This rib sits near the middle of each half of a drone's wing. It holds the skins in shape, carries the flaperon's servo (11 N m peak) and steadies the drive shaft. Ten a year.

Datum is the 25 mm drive shaft's axis. The section is a NACA four-digit one: chord 540, thickness 113, camber 4% at 40%, nose 155 ahead, chord line 22 below, skin 0.61 mm. Two 25 x 70 mm upright spars pass through, centred 66.5 ahead and 137.5 behind, both 4 below. The shaft's bearing flange takes M6 screws 37.5 above and below the axis. The servo's shaft, with an 18 mm boss, is 95 behind and 30 below. Its M4 screws lie 20 behind and 62 ahead of that, 8 above and below. A cable grommet needs a 12 mm hole, 37 ahead and 25 above. The flaperon's nose starts 251 behind.

Everything this rib carries lies in one plane, so it is a flat plate: laser-cut 6061-T6, with only the two bearing holes tapped afterwards.

Those threads set the thickness. At 6.35 mm an M6 screw gets about one diameter of thread, so the bearing needs no nuts inside a closed wing. The same plate gives the servo a stiff seat on four clearance holes.

The outline lies 0.15 mm inside the skin, and the spar seats are 0.15 mm larger on each side, which leaves room for glue. The plate stops 245 mm behind the shaft, 6 mm short of the flaperon. The shaft passes through a 32 mm hole with 3.5 mm to spare all round.

Windows in the nose and behind the rear spar leave a flange about 8 mm wide under the skins. A 44 mm hole above the servo takes out more weight, well clear of its screws.

CAD program (FreeCAD, mm):

```python
"""Servo rib. x runs forward and z up; the drive shaft's axis lies at x = 0, z = 858, and the middle of the plate at y = 0."""

import math
import FreeCAD as App
import Part
from FreeCAD import Vector

SHEET = 0.61
MEDIUM = 6.35
WING_NOSE, WING_Z, CHORD, WING_THICK, CAMBER = 155, 836, 540, 113, 0.04
WING_SKIN = SHEET
SPAR_X = (66.5, -137.5)
SPAR_Z = 854
SPAR = (25, 70)
GROMMETS = {12: 8, 22: 18, 25: 20, 32: 27, 61: 56}
TILT_Z = 858
HANGER_BOLTS = 75
HOUSING_CIRCLE = 89
CRANK_DROP = 56
SERVO_HOLES = [(x, y) for x in (-20, 62) for y in (-8, 8)]
FLAP_SERVO = (-95, 828)


def sin(degrees):
    return math.sin(math.radians(degrees))


def cos(degrees):
    return math.cos(math.radians(degrees))


def spread(start, end, step):
    """Even steps from start to end, no longer than step."""
    count = max(math.ceil(abs(end - start) / step), 1)
    return [start + (end - start) * k / count for k in range(count + 1)]


def naca(share):
    """Half thickness of a four-digit NACA section of thickness 1, at that share of its chord."""
    return 5 * (0.2969 * math.sqrt(share) - 0.126 * share - 0.3516 * share**2 + 0.2843 * share**3 - 0.1015 * share**4)


def mean_line(share):
    """Height of a NACA mean line of camber 1, highest at 40% of the chord."""
    return 1 - ((share - 0.4) / (0.4 if share < 0.4 else 0.6)) ** 2


def inward(along):
    """The direction into a section whose outline runs along this one, over the top towards the nose."""
    return Vector(along.z, 0, -along.x)


def wing_point(turn, depth):
    """Point on the wing's section, so deep under its skin; turn runs from the trailing edge over the top and back."""

    def outer(t):
        share = (1 + cos(t)) / 2
        return Vector(WING_NOSE - share * CHORD, 0, WING_Z + CAMBER * CHORD * mean_line(share) + math.copysign(WING_THICK * naca(share), 180 - t))

    along = (outer(turn + 0.01) - outer(max(turn - 0.01, 0))).normalize()
    return outer(turn) + inward(along) * depth


def wing_turn(x, upper=True):
    turn = math.degrees(math.acos(2 * (WING_NOSE - x) / CHORD - 1))
    return turn if upper else 360 - turn


def wing_curve(start, end, depth):
    curve = Part.BSplineCurve()
    curve.interpolate([wing_point(turn, depth) for turn in spread(start, end, 3)])
    return curve.toShape()


def closed(*curves):
    """The face inside these curves, with straight lines from each to the next."""
    edges = []
    for a, b in zip(curves, curves[1:] + curves[:1]):
        edges.append(a)
        start, end = a.valueAt(a.LastParameter), b.valueAt(b.FirstParameter)
        if (end - start).Length > 1e-6:
            edges.append(Part.makeLine(start, end))
    return Part.Face(Part.Wire(edges))


CLEARANCE = {3: 3.4, 4: 4.5, 5: 5.5, 6: 6.6, 8: 9, 10: 11}


def plate(face, thick):
    """A face drawn at y = 0, made a plate with its middle there."""
    return face.translated(Vector(0, -thick / 2, 0)).extrude(Vector(0, thick, 0))


def circles(centres, diameter):
    """Cutters for round holes through the rib."""
    return [Part.makeCylinder(diameter / 2, MEDIUM, Vector(x, -MEDIUM / 2, z), Vector(0, 1, 0)) for x, z in centres]


RIB_DEPTH, RIB_END, RIB_FLANGE = WING_SKIN + 0.15, -245, 9
RIB_BAYS = {"nose": (87, 134), "middle": (-116, -58), "rear": (-236, -158)}
WINDOW_CORNER = 6
LOOM = (HOUSING_CIRCLE / 2 * cos(90 - CRANK_DROP), TILT_Z + HOUSING_CIRCLE / 2 * sin(90 - CRANK_DROP))


def corner_arc(centre, start, end):
    middle = centre + (start + end - centre * 2).normalize() * WINDOW_CORNER
    return Part.Arc(start, middle, end).toShape()


def curve_corner(curve, at_end, point, along):
    """Round the corner of a curve and the straight side through point; gives the curve's parameter there and the arc."""
    near = curve.LastParameter if at_end else curve.FirstParameter
    far = (curve.FirstParameter + curve.LastParameter) / 2
    side = inward(along)
    for _ in range(60):
        u = (near + far) / 2
        centre = curve.valueAt(u) + inward(curve.tangentAt(u)) * WINDOW_CORNER
        if (centre - point).dot(side) < WINDOW_CORNER:
            near = u
        else:
            far = u
    on_curve, on_side = curve.valueAt(u), centre - side * WINDOW_CORNER
    return u, corner_arc(centre, on_curve, on_side) if at_end else corner_arc(centre, on_side, on_curve)


def rib_window(aft, fore):
    """The opening between two stations that leaves a rib its flanges."""
    upper = wing_curve(wing_turn(aft - 8), wing_turn(fore + 6), RIB_FLANGE)
    lower = wing_curve(wing_turn(fore + 6, False), wing_turn(aft - 8, False), RIB_FLANGE)
    up, down = Vector(0, 0, 1), Vector(0, 0, -1)
    tip, toe = upper.valueAt(upper.LastParameter), lower.valueAt(lower.FirstParameter)

    # near the nose the upper curve ends short of the fore station, and a slanting side leads on to it
    slant, knee, knee_arcs = down, Vector(fore, 0, 0), []
    if tip.x < fore:
        slant = (toe - tip).normalize()
        knee = tip + (toe - tip) * ((fore - tip.x) / (toe.x - tip.x))
        reach = WINDOW_CORNER * math.tan(slant.getAngle(down) / 2)
        start, end = knee - slant * reach, knee + down * reach
        knee_arcs = [corner_arc(start + inward(slant) * WINDOW_CORNER, start, end)]

    upper_end, upper_fore = curve_corner(upper, True, knee, slant)
    lower_start, lower_fore = curve_corner(lower, False, knee, down)
    lower_end, lower_aft = curve_corner(lower, True, Vector(aft, 0, 0), up)
    upper_start, upper_aft = curve_corner(upper, False, Vector(aft, 0, 0), up)
    return closed(
        upper.Curve.toShape(upper_start, upper_end),
        upper_fore,
        *knee_arcs,
        lower_fore,
        lower.Curve.toShape(lower_start, lower_end),
        lower_aft,
        upper_aft,
    )


def rib_blank(thick):
    """A rib with the seats for both spars and its windows."""
    blank = plate(closed(wing_curve(wing_turn(RIB_END), wing_turn(RIB_END, False), RIB_DEPTH)), thick)
    width, height = SPAR[0] + 0.3, SPAR[1] + 0.3
    seats = [Part.makeBox(width, thick, height, Vector(x - width / 2, -thick / 2, SPAR_Z - height / 2)) for x in SPAR_X]
    windows = [plate(rib_window(*RIB_BAYS[bay]), thick) for bay in ("nose", "rear")]
    return blank.cut(seats + windows)


x, z = FLAP_SERVO
holes = circles([(0, TILT_Z)], 32)
holes += circles([(0, TILT_Z + side * HANGER_BOLTS / 2) for side in (1, -1)], 6)
holes += circles([(x, z)], 20)
holes += circles([(x + u, z + v) for u, v in SERVO_HOLES], CLEARANCE[4])
holes += circles([(-78, 876)], 44)
holes += circles([LOOM], min(GROMMETS))

result = rib_blank(MEDIUM).cut(holes)
Part.show(result)
```
